This is the outer covering for the right half of a tyrannosaur's lower jaw, soft to the touch and outdoors all year.

Datum: the jaw's hinge axis, with the jaw drawn level.
- It meets its left counterpart on the centre plane, under the chin.
- Two steel hoops support it from inside, 340 and 720 mm ahead of the hinge. A cross bar 160 mm long lies 1,010 mm ahead and 62 mm below.
- A gum lining presses against the inside of the lip from 130 mm ahead to the front.
- Lip line: 62 mm above the hinge at 80 mm ahead, 50 mm at 610, level with it at 1,080.
- The jaw hangs 18° below level when shut and 48° when open. It must not rub on the throat behind.
- Rain that gets in must run out.
- Room: 350 mm from the centre plane, 1,200 mm ahead. 30 a year, all alike.

Thirty matching soft skins a year point to moulded foam. Splitting the jaw on the centre plane lets each half leave its mould sideways, with scales and lip folds formed in the same shot.

The wall is 18 mm, and the rim at the lip stays broad to hold the gum. It falls 3 mm toward the inside, so it isn't parallel to the mould's draw.

The rear runs back past the hinge to hide it. Its edge is cut to stay 5 mm clear of the throat with the jaw 1° beyond fully open.

With the head level the jaw always slopes down to the front, so water gathers at the chin. A notch there, 80 mm long and 5 mm deep in the lower edge, forms half of a 10 mm drain slot with the other side.

The part in FreeCAD (millimetres):

```python
"""Right jaw."""

import math
import FreeCAD as App
import Part
from FreeCAD import Vector

JAW = Vector(0, -2600, 2030)
JAW_DIP = 38  # the jaw's slope below level with the mouth partly open; JAW_OPEN is how much further it opens
JAW_OPEN = 10


def upright(y, z0, z1, half, widest, n0, n1, seam=None):
    """A section as (y, z0, z1, half, mid, n0, n1, seam), where mid and seam are shares of the way from z0 to z1."""
    share = lambda z: (z0 - z) / (z0 - z1)
    return (y, z0, z1, half, share(widest), n0, n1, 1 if seam is None else share(seam))


# Strokes: width, height, bead, line of (y, z)
NECK_FOLDS = [
    (48, 20, 0, [(-2330, 2530), (-2145, 2410), (-2015, 2255), (-1890, 2080)]),  # slanting folds
    (48, 24, 0, [(-2310, 2415), (-2155, 2305), (-2015, 2175)]),
    (46, 22, 0, [(-2300, 2310), (-2135, 2212)]),
    (44, 13, 0, [(-2290, 2600), (-2080, 2470), (-1950, 2320)]),
    (52, 22, 0, [(-2290, 2150), (-2090, 2130), (-1935, 2035), (-1760, 1885)]),  # roll over the throat
    (55, 14, 0, [(-2080, 1960), (-2230, 1915)]),  # hanging throat
    (42, 17, 0, [(-1880, 2440), (-1788, 2230), (-1732, 2025), (-1690, 1880)]),  # upright folds before the shoulder
    (40, 15, 0, [(-1990, 2370), (-1905, 2205), (-1835, 2050)]),
]
JAW_FOLDS = [
    (50, 14, 68, [(70, -12), (-80, 14), (-310, 4), (-490, 22), (-610, 20), (-750, 2), (-910, -12), (-1060, -26), (-1105, -30)]),  # lip scales
    (44, 12, 0, [(112, 2)]),  # corner of the mouth
    (26, -6, 0, [(30, -85), (-120, -62), (-320, -62), (-520, -40), (-760, -58), (-980, -78)]),
    (130, 12, 0, [(-70, -170), (-260, -175)]),  # jaw muscle
]
NECK_ROWS = [upright(*r) for r in (
    (-1490, 2510, 1543, 348, 2030, 2.0, 2.3),
    (-1600, 2530, 1541, 362, 2030, 2.0, 2.3),
    (-1700, 2528, 1572, 358, 2050, 2.0, 2.3),
    (-1850, 2558, 1672, 342, 2110, 2.0, 2.3),
    (-2000, 2608, 1785, 326, 2170, 2.1, 2.4),
    (-2160, 2652, 1822, 312, 2200, 2.2, 2.5),
    (-2330, 2682, 1832, 300, 2200, 2.3, 2.5),
    (-2400, 2679, 1837, 291, 2200, 2.3, 2.5),
    (-2470, 2649, 1856, 265, 2200, 2.2, 2.4),
    (-2530, 2612, 1880, 223, 2200, 2.1, 2.2),
)]
NECK_STEP = 14
JAW_ROWS = [upright(*r) for r in (
    (155, -65, 160, 305, 5, 2.6, 3, 8),
    (95, -175, 150, 312, -15, 2.7, 3, 28),
    (20, -270, 140, 312, -35, 2.6, 3, 54),
    (-80, -332, 130, 302, -45, 2.4, 3, 62),
    (-190, -340, 120, 286, -55, 2.4, 3, 48),
    (-310, -312, 110, 260, -50, 2.4, 3, 38),
    (-490, -254, 115, 204, -30, 2.4, 3, 52),
    (-610, -234, 110, 173, -30, 2.4, 3, 50),
    (-750, -218, 92, 155, -45, 2.4, 3, 32),
    (-910, -216, 78, 139, -55, 2.4, 3, 18),
    (-1020, -196, 62, 118, -58, 2.4, 3, 6),
    (-1080, -152, 48, 86, -52, 2.3, 3, 0),
    (-1110, -100, 36, 46, -40, 2.2, 2.5, -4),
    (-1119, -62, 24, 0, -25, 2.0, 2, -7),
)]
JAW_WALL = 18
JAW_STEP = 10  # length of the shortest scale
JAW_COUNT = 14  # scales round one side
JAW_SAG = 0.9  # scales are smaller where the hide bends by more than this
RIM_DRAFT = 3  # by how much the level rim falls toward the inside
DRAIN_D = 10
CHIN_DRAIN = (-1070, -990)


def pairwise(line):
    return list(zip(line, line[1:]))


def running(lengths):
    """The distance run at each point of a line."""
    run = [0]
    for length in lengths:
        run.append(run[-1] + length)
    return run


def bisect(values, v):
    """How many of the rising values are not above v."""
    return sum(u <= v for u in values)


def blend(rows, step):
    """Rows at even steps, on curves that pass through the given ones and never overshoot them."""
    steps = [math.hypot(b[0] - a[0], max(abs(b[1] - a[1]), abs(b[2] - a[2])), b[3] - a[3]) for a, b in pairwise(rows)]
    rates = [[(v - u) / h for u, v in zip(a, b)] for (a, b), h in zip(pairwise(rows), steps)]
    slopes = [rates[0], *([2 * p * q / (p + q) if p * q > 0 else 0 for p, q in zip(a, b)] for a, b in pairwise(rates)), rates[-1]]
    run, count, out = running(steps), round(sum(steps) / step), []
    for i in range(count):
        k = bisect(run, i * run[-1] / count) - 1
        t, h = (i * run[-1] / count - run[k]) / steps[k], steps[k]
        out.append(tuple(a + t * t * (3 - 2 * t) * (b - a) + t * (1 - t) * h * ((1 - t) * p - t * q)
                         for a, b, p, q in zip(rows[k], rows[k + 1], slopes[k], slopes[k + 1])))
    return out + [rows[-1]]


def relief(strokes, y, z):
    """How far the strokes lift the hide at a point."""
    lift = 0
    for width, height, bead, line in strokes:
        here, near, along, run = (y, z), width, 0, 0
        for a, b in pairwise(line if len(line) > 1 else line * 2):
            length = math.dist(a, b)
            t = min(max(sum((h - p) * (q - p) for h, p, q in zip(here, a, b)) / (length ** 2 or 1), 0), 1)
            off = math.dist(here, [p + (q - p) * t for p, q in zip(a, b)])
            if off < near:
                near, along = off, run + t * length
            run += length
        fades = run > 3 * width and line[0] != line[-1]
        if bead:
            swell = min(0.2 + 1.2 * abs(math.sin(math.pi * along / bead)), 1)
        elif fades:
            swell = min(0.3 + min(along, run - along) / (2 * width), 1)
        else:
            swell = 1
        lift += height * swell * (1 - (near / width) ** (4 if bead else 2)) ** 2
    return lift


def half_section(row, count, strokes=()):
    """Evenly spaced points on one side of a section, from its first edge to the seam."""
    y, z0, z1, half, mid, n0, n1, seam = row
    depth, fine = abs(z1 - z0), []
    for k in range(181):
        across, down = math.sin(math.radians(k)) * (k < 180), -math.cos(math.radians(k))
        n, reach = (n0, mid) if k < 90 else (n1, 1 - mid)
        size = (across ** n + abs(down) ** n) ** (1 / n)
        fine.append(complex(half * across / size, depth * (mid + reach * down / size)))
    if seam < 1:
        k = bisect([p.imag for p in fine], depth * seam)
        end = fine[k - 1] + (fine[k] - fine[k - 1]) * (depth * seam - fine[k - 1].imag) / (fine[k] - fine[k - 1]).imag
        fine = [*fine[:k], end]
    strokes = [s for s in strokes if min(p[0] for p in s[3]) - s[0] < y < max(p[0] for p in s[3]) + s[0]]
    run, points = running(abs(b - a) for a, b in pairwise(fine)), []
    height = lambda p: z0 + (z1 - z0) * p.imag / depth
    for i in range(count + 1):
        k = bisect(run, min(run[-1] * i / count, run[-1] - 1e-6)) - 1
        way = (fine[k + 1] - fine[k]) / (run[k + 1] - run[k])
        p = fine[-1] if i == count else fine[k] + way * (run[-1] * i / count - run[k])
        p += (way * -1j if p.real else -1j * way.real) * relief(strokes, y, height(p)) * min(half / 60, 1)
        points.append((p.real, y, height(p)))
    return points


def thinned(points, sag):
    """Those of the points that keep a line within sag of them all."""
    a, b = points[0], points[-1]
    length = math.dist(a, b)
    offs = [math.dist(p, a) ** 2 - (sum((h - u) * (v - u) for h, u, v in zip(p, a, b)) / length) ** 2 for p in points]
    if max(offs) < sag ** 2:
        return [a, b]
    k = offs.index(max(offs))
    return thinned(points[:k + 1], sag)[:-1] + thinned(points[k:], sag)


def lining_rows():
    """The sections of the room inside the jaw's hide."""
    rows, out = blend(JAW_ROWS, JAW_STEP), []
    for k, (y, z0, z1, half, mid, n0, n1, seam) in enumerate(rows):
        a, b = rows[max(k - 1, 0)], rows[min(k + 1, len(rows) - 1)]
        depth, dy = z1 - z0, b[0] - a[0]
        low, high, flank = (JAW_WALL * min(math.hypot(b[i] - a[i], dy) / abs(dy), 3) for i in (1, 2, 3))
        if half - flank > 8 and depth - low - high > 16:
            share = lambda f: (f * depth - low) / (depth - low - high)
            out.append((y, z0 + low, z1 - high, half - flank, min(max(share(mid), 0.1), 0.9), n0, n1,
                        min(share(seam - RIM_DRAFT / depth), 0.98)))
    out = [r for k, r in enumerate(out[:-1]) if k % (2 if min(k, len(out) - k) < 9 else 4) == 0] + out[-1:]
    out[-1] = (*out[-1][:3], 0, *out[-1][4:])  # closed at the chin
    return out


def kept(rings):
    """The rings that are needed to stay within the sag, without the last."""
    k = len(rings) // 2
    share = k / (len(rings) - 1)
    if len(rings) == 2 or all(math.dist(p, [u + (v - u) * share for u, v in zip(a, b)]) < JAW_SAG for a, p, b in zip(rings[0], rings[k], rings[-1])):
        return [rings[0]]
    return kept(rings[:k + 1]) + kept(rings[k:])


def outside():
    """The outer sections of the jaw's left side."""
    fine = [half_section(r, JAW_COUNT * 8, JAW_FOLDS) for r in blend(JAW_ROWS, JAW_STEP)]
    fine = [ring for k in range(0, len(fine) - 1, 4) for ring in kept(fine[k:k + 5])] + fine[-1:]
    return [[p for k in range(0, JAW_COUNT * 8, 8) for p in thinned(ring[k:k + 9], JAW_SAG)[:-1]] + ring[-1:] for ring in fine]


def inside():
    """The inner sections of that side."""
    return [half_section(r, JAW_COUNT // 2) for r in lining_rows()]


def band(a, b):
    """Triangles between two lines of points. Their edges are short, and link crest to crest and furrow to furrow."""
    def headings(line):
        return [[(v - u) / math.dist(p, q) for u, v in zip(p, q)] for p, q in zip(line[:1] + line[:-1], line[1:] + line[-1:])]

    on_a, on_b, cost = headings(a), headings(b), {(-1, 0): 0}
    before = lambda i, k: min((i - 1, k), (i, k - 1), key=lambda c: cost.get(c, math.inf))
    for i in range(len(a)):
        for k in range(len(b)):
            cost[i, k] = cost[before(i, k)] + math.dist(a[i], b[k]) ** 1.5 * (0.1 + math.dist(on_a[i], on_b[k]))
    out = []
    while i or k:
        h, j = before(i, k)
        out.append((a[h], a[i] if h < i else b[k], b[j]))
        i, k = h, j
    return out


def panel_faces(outer, inner):
    """Outside, inside, the two ends and the two rims of a panel."""
    faces = [t for a, b in pairwise(outer) for t in band(a, b)] + [t for a, b in pairwise(inner) for t in band(b, a)]
    faces += [inner[0] + outer[0][::-1], outer[-1] + inner[-1][::-1]]
    faces.append([r[0] for r in outer] + [r[0] for r in inner][::-1])
    return faces + band([r[-1] for r in inner], [r[-1] for r in outer])


def ring_faces(rings):
    """The faces of a solid lofted through closed sections."""
    return [rings[0][::-1], *(t for a, b in pairwise(rings) for t in band(a + a[:1], b + b[:1])), rings[-1]]


def sewn(faces):
    return Part.Solid(Part.Shell([Part.Face(Part.makePolygon([Vector(*p) for p in (*corners, corners[0])])) for corners in faces]))


def envelope(front, back, gap):
    """The outer form of the neck between two values of y, without its furrows and with a gap all round."""
    rings = []
    for y, z0, z1, half, *form in blend(NECK_ROWS, 3 * NECK_STEP):
        if front <= y <= back:
            side = half_section((y, z0 + gap, z1 - gap, half + gap, *form), 24, NECK_FOLDS)
            rings.append(side + [(-x, y, z) for x, y, z in side[-2:0:-1]])
    return sewn(ring_faces(rings))


def keel_slot(front, back):
    """A drain, half of which is moulded into the lower edge of each side."""
    r = DRAIN_D / 2
    corners = [(0, front), (r, front + 5), (r, back - 5), (0, back), (-r, back - 5), (-r, front + 5), (0, front)]
    return Part.Face(Part.makePolygon([Vector(x, y, -100) for x, y in corners])).extrude(Vector(0, 0, -300))


def make_left_jaw():
    place = App.Placement(JAW, App.Rotation(Vector(1, 0, 0), JAW_DIP + JAW_OPEN + 1))
    throat = envelope(-2600, -2150, 5).transformed(place.inverse().toMatrix())
    jaw = sewn(panel_faces(outside(), inside())).cut([throat, keel_slot(*CHIN_DRAIN)])
    return max(jaw.Solids, key=lambda s: s.Volume)


result = make_left_jaw().mirror(Vector(0, 0, 0), Vector(1, 0, 0))
Part.show(result)
```
